A robot finger is closed by a nut that this shaft draws along. Measure z from the gearmotor's shoulder.
- Drive: hollow output, 3 mm bore with a flat 1 mm off axis, from z −1.4 to 2.7; 597 rpm without load.
- Near end: plain 3 mm bore; a washer at z 8.2 takes pushes.
- Far end: thrust bearing, 3 mm bore, z 27.0 to 30.5, on disc springs. Beyond it is a 2 mm bush whose flange faces the shaft at z 30.88.
- The springs may give 0.13 mm; then the shaft itself must land on that flange.
- The nut, 7.75 mm long, must travel 10.3 mm in 1.2 s at most. It slides in a guide with 0.04 mm of play in front and behind, which keeps it from turning and limits how far it can bend the shaft.
- Pull: 374 N turning, 530 N standing, applied 7.2 mm off axis, so the shaft also bends. The standing pull must not turn it with the motor off; greased friction is 0.1.
- Room: 8.1 mm bore.
- Yearly need: 2,000.

Speed sets the least lead: 10.3 mm in 1.2 s at 597 rpm is 0.86 mm a turn. Locking sets the most. A No. 10-24 thread, 4.83 mm across with 1.058 mm of lead, needs 0.98 s without load and rises at 4.7°. Friction on its flanks holds up to 6.6°, so the standing pull can't turn it.

The thread is 18.8 mm long and fills the space between washer and bearing; its ends are the thrust shoulders. The journals are 2.97 mm. At z 30.75 the shaft steps down to a 1.97 mm spigot, and that step meets the flange after 0.13 mm.

Direct stress is small: 530 N on a 3.5 mm core is about 55 MPa. Bending from the offset pull adds far more, and it reverses with each turn. So I take 42CrMo4, tempered as bought, and nitride it against fatigue and wear.

Thread and journals are turned in one chucking to run true. The driving flat is milled, and the journals are ground after nitriding.

CAD program (CadQuery, mm):

```python
"""Lead screw. Its thread rises at 4.7 degrees and locks itself."""

import cadquery as cq

PIN_D = 3
PIN_PLAY = 0.03
LEAD_IN, CENTRE_HOLE = 0.2, 1.2
NOSE_L = 2.8
SHAFT_START, SHAFT_FLAT = -1, 1  # the screw enters the gearhead's hollow output with a flat
THRUST_BEARING = (3, 8, 3.5)  # bore, outside, width: F3-8M, 590 N standing; at the screw's far end, which takes the grip
DISC, DISC_FREE, DISC_PRELOAD, DISC_TRAVEL = (4.2, 8, 0.4), 0.6, 0.02, 0.13  # DIN 2093 A: bore, outside, thickness; two nested, 60 N as fitted and 420 N after their travel
DISC_STACK, SPIGOT_D = DISC_FREE + DISC[2] - DISC_PRELOAD, 2
SPIGOT_FLANGE_T = 0.6
ADJUSTER_Z = 3
ADJUSTER_WEB = 1.7
SHOULDER = ADJUSTER_Z + ADJUSTER_WEB + THRUST_BEARING[2]
SCREW_D = 4.83
SCREW_L = 18.8
SCREW_END = 5.9
SCREW_BORE = SHOULDER + SCREW_L + THRUST_BEARING[2] + DISC_STACK


def shaft_flat():
    return cq.Workplane("XY", origin=(SHAFT_FLAT, 0, SHAFT_START - 1)).box(
        3 - SHAFT_FLAT, 6, NOSE_L + 0.1 - (SHAFT_START - 1), centered=(False, True, False)
    )


JOURNAL = (PIN_D - PIN_PLAY) / 2
SPIGOT_BUSH_Z = SCREW_BORE - SPIGOT_FLANGE_T
SPIGOT, SCREW_STOP = (SPIGOT_D - PIN_PLAY) / 2, SPIGOT_BUSH_Z - DISC_TRAVEL
DRIVEN_END = [(JOURNAL - 0.3, SHAFT_START), (JOURNAL, SHAFT_START + 0.3)]
SCREW_PROFILE = [*DRIVEN_END, (JOURNAL, SHOULDER), (SCREW_D / 2, SHOULDER), (SCREW_D / 2, SHOULDER + SCREW_L - LEAD_IN), (SCREW_D / 2 - LEAD_IN, SHOULDER + SCREW_L), (JOURNAL, SHOULDER + SCREW_L),
                 (JOURNAL, SCREW_STOP), (SPIGOT, SCREW_STOP), (SPIGOT, SHOULDER + SCREW_L + SCREW_END - LEAD_IN), (SPIGOT - LEAD_IN, SHOULDER + SCREW_L + SCREW_END)]


def shaft(profile):
    """Its far end keeps the centre hole that it was turned on."""
    start, end = profile[0][1], profile[-1][1]
    corners = [(0, start), *profile, (CENTRE_HOLE / 2, end), (0, end - CENTRE_HOLE / 2)]
    return cq.Workplane("XZ").polyline(corners).close().revolve(360, (0, 0, 0), (0, 1, 0))


result = shaft(SCREW_PROFILE).cut(shaft_flat())
```
